- Gathers the current of eight negative plates in a battery's end cell and passes it to an upright post.
- Datum: centre of the strap's underside, mm.
- Eight lugs, 17 wide and 0.8 thick, come up from below in a row at 5.4 pitch and end 2.5 above the datum.
- The post stands at the centre. Its foot is 17 across and 2.5 thick, with its underside 5 above the datum; the shank above is 14 across.
- The cell is 40.7 long here, along the row. Positive plates end 5 below the datum.
- 750 A for 30 s; vibration of a running car; acid.
- 500,000 a year, the first samples free of lead.

Eight thin lugs and a post have to become one conductor, so the strap is cast round them all in a die. The working metal is lead with 2% tin, whose melt fuses with the lugs. The lead-free samples are zinc, which does not withstand the acid: it dissolves and gives off hydrogen, which can explode. They are for dry trials only and must never be filled; a battery that is to hold acid needs the lead strap. The model below therefore names the lead at its head, with the warning that zinc samples stay dry.

The bar is 22 wide, which leaves 2.5 beside each 17 mm lug, and 40.2 long, just inside the cell. At 6 thick its section is 132 mm². The post stands in the middle, so each half carries at most 375 A, or 2.8 A/mm².

The lugs end 2.5 below the post's foot, so melt can flow between them. A round boss, 20 across, rises to 11 above the underside. It leaves 1.5 of metal round the foot and 3.5 over it, so the post cannot pull out. All sides have 1.5° of draft, and the boss's edges are rounded by 0.5.

The model, in CadQuery:

```python
"""Negative post strap, cast in lead with 2% tin.

The lead-free samples are zinc, for dry trials only: never fill them with acid.
"""

import math
import cadquery as cq

DRAFT = 0.5
SLOPE = math.tan(math.radians(DRAFT))
CASE_Z = 152.5
PITCH = 42.7
PARTITION_T = 1.5
FLOOR_T = 3.5
RIB_H = 0.8
POSITIVES, NEGATIVES = 7, 8
PLATE_H = 116
NEG_T = 1.3
NEG_GRID_T = 0.8
GRID_R = 1
LUG_W = 17
LUG_H = 9
MAT_T = 1.5
NEG_Z, POS_Z = FLOOR_T, FLOOR_T + MAT_T  # the negatives stand on the floor, the positives in the fold of their mat
PLATE_PITCH = (PITCH - PARTITION_T - 2 * (CASE_Z - FLOOR_T) * SLOPE - 2 * RIB_H - NEG_T) / POSITIVES
NEG_YS = [(k - (NEGATIVES - 1) / 2) * PLATE_PITCH for k in range(NEGATIVES)]
BAR_W, BAR_L, BAR_T, BAR_Z, CAST_DRAFT = 22, 40.2, 6, POS_Z + PLATE_H + 5, 1.5
STEM_Z, STEM_D, STEM_TOP_D, STEM_FOOT_D, STEM_FOOT_T, SOCKET_D, SOCKET_H = BAR_Z + 5, 14, 12, 17, 2.5, 20, 11
COLLAR_Z = 175
POST_H = 17
STEM_H = COLLAR_Z + POST_H - STEM_Z


def lean(plate, y, z):
    """Stands a plate at y in its cell, its lower edge at z. The stack fans out with the cell's draft."""
    return plate.rotate((0, 0, 0), (1, 0, 0), -DRAFT * y / NEG_YS[-1]).translate((0, y, z))


STEM_PROFILE = [(0, 0), (STEM_FOOT_D / 2, 0), (STEM_FOOT_D / 2, STEM_FOOT_T), (STEM_D / 2, STEM_FOOT_T), (STEM_TOP_D / 2, STEM_H), (0, STEM_H)]


def make_inner_post():
    return cq.Workplane("XZ").polyline(STEM_PROFILE).close().revolve(360, (0, 0, 0), (0, 1, 0))


def strap_inserts():
    """What the strap is cast round: the lugs of the negatives and the foot of the post."""
    lug = (
        cq.Workplane("XY")
        .box(LUG_W, NEG_GRID_T, LUG_H, centered=(True, True, False))
        .edges("|Y and >Z")
        .fillet(GRID_R)
        .translate((0, 0, PLATE_H))
    )
    row = [lean(lug, y, NEG_Z) for y in NEG_YS] + [make_inner_post().translate((0, 0, STEM_Z))]
    return [part.translate((0, 0, -BAR_Z)) for part in row]


socket = cq.Workplane("XY", origin=(0, 0, BAR_T)).circle(SOCKET_D / 2).extrude(SOCKET_H - BAR_T, taper=CAST_DRAFT)
strap = (
    cq.Workplane("XY")
    .rect(BAR_W, BAR_L)
    .extrude(BAR_T, taper=CAST_DRAFT)
    .union(socket)
    .edges("%CIRCLE")
    .fillet(0.5)
)
for part in strap_inserts():
    strap = strap.cut(part)

result = strap
```
